- A cross member in a machine bed. It carries an upright air cylinder that lifts rows of tiles.
- Datum: the cylinder's axis for x, the floor for z.
- Bed sides: inner faces 1054 mm apart. Their bottom flanges end at z = 288 mm.
- Cylinder mount: a plate 140 mm wide, midway between the sides. Its rear face is at x = 54 mm, from z = 260 to 375 mm.
- Cable duct: rests on the member at z = 400 mm.
- Weight: 0.58 kN on the cylinder's axis, from the cylinder, the raised comb and its row.
- Drag: 0.17 kN at z = 853 mm, away from the member, as tiles slide on. The tiles' support must not tip by more than 1 mm there.
- Cement dust.
- 12 a year.

Twist decides this part. The drag acts 503 mm above the member's middle and gives 86 N m. The weight, 84 mm off its axis, adds 49 N m the same way. Each half of the member therefore carries about 67 N m to its bed side.

A closed 100 x 60 x 4 mm tube turns by 67 N m x 527 mm / (80 GPa x 1.52 million mm⁴) = 0.0003 rad. That is 0.15 mm at the tiles. An open channel of 100 x 50 x 8 mm would tip about 7 mm.

The tube is S235, sawn square to 1054 mm and welded to both sides. It stands with its 100 mm side upright, from z = 300 to 400 mm. The duct then rests on top, the mount gets 75 mm of height to weld to, and the bed's flanges are cleared by 12 mm.

CAD program (CadQuery, mm):

```python
"""Comb member, drawn along z from one bed side to the other; x points up in the bed.
The origin is the middle of the section, 84 mm from the cylinder's axis and 350 mm above the floor."""

import cadquery as cq

BED_Y = 535
SIDE_T = 8
WALL_Y = BED_Y - SIDE_T
MEMBER = (100, 50, 8)
COMB_MEMBER = (MEMBER[0], 60, 4)


def tube(w, h, wall, length):
    """Hollow section, EN 10219, along z."""
    outer = cq.Workplane("XY").rect(w, h).extrude(length).edges("|Z").fillet(2 * wall)
    inner = (
        cq.Workplane("XY")
        .rect(w - 2 * wall, h - 2 * wall)
        .extrude(length)
        .edges("|Z")
        .fillet(wall)
    )
    return outer.cut(inner)


def make_comb_member():  # a closed section, which the drag of the sliding tiles hardly twists
    return tube(*COMB_MEMBER, 2 * WALL_Y)


result = make_comb_member()
```
